We need a spring-loaded follower that keeps an anodised aluminium tongue against its adjusting screw. Measure backward from the point where it touches the tongue at mid travel. The guide is a 6.5 mm bore from 2.4 to 7.5 mm; behind that the hole is wider. A hollow plug starts at 11 mm and holds the far end of the spring at 23.7 mm. The spring is 4.5 mm outside and must be 22.5 mm long at mid travel, where it gives 21 N; the range is 17 to 24 N. The follower travels 2.3 mm forward and 1.9 mm back. The tongue also turns by about 1 degree and slides 1.7 mm up and down across the contact, which is greased. Two hundred a year, used in rooms at 15 to 30 °C.

The tongue slides and turns against this part under up to 24 N, so it wants a rounded nose in a bearing metal. I turn it from phosphor bronze, which runs well on anodised aluminium and in an aluminium bore.

The nose is a shallow dome, 0.6 mm high on a 6.4 mm body, so 1 degree of turn moves the contact by less than 0.2 mm. The body has 0.1 mm of play in its guide.

The spring needs more length than the hole offers behind a solid plunger, so the body is a cup. A 4.8 mm bore takes the spring down to a 1.2 mm floor, which gives exactly the 22.5 mm asked for. The length of 8.3 mm is a balance: fully forward, 3.6 mm still lies in the guide, and fully back, 0.8 mm remains before the plug.

CAD program (FreeCAD, mm):

```python
"""Plunger. A cup whose domed nose is z = 0."""

import math

import FreeCAD as App
import Part
from FreeCAD import Vector

BREAK = 0.3
PLUNGER_D = 6.4
PLUNGER_L = 8.3
PLUNGER_CUP = 4.8
PLUNGER_NOSE = 1.2
PLUNGER_DOME = 0.6


def bore(d, depth, top):
    """A flat-bottomed hole down from top."""
    return Part.makeCylinder(d / 2, depth, top - Vector(0, 0, depth))


r = PLUNGER_D / 2
dome_r = (r**2 + PLUNGER_DOME**2) / (2 * PLUNGER_DOME)
half = math.asin(r / dome_r) / 2
dome = Part.Arc(
    Vector(0, 0, 0),
    Vector(dome_r * math.sin(half), 0, dome_r * (1 - math.cos(half))),
    Vector(r, 0, PLUNGER_DOME),
).toShape()
sides = Part.makePolygon([
    Vector(r, 0, PLUNGER_DOME),
    Vector(r, 0, PLUNGER_L - BREAK),
    Vector(r - BREAK, 0, PLUNGER_L),
    Vector(0, 0, PLUNGER_L),
    Vector(0, 0, 0),
])
profile = Part.Face(Part.Wire([dome] + sides.Edges))
plunger = profile.revolve(Vector(0, 0, 0), Vector(0, 0, 1), 360)
plunger = plunger.cut(bore(PLUNGER_CUP, PLUNGER_L - PLUNGER_NOSE, Vector(0, 0, PLUNGER_L)))

result = plunger
Part.show(result)
```
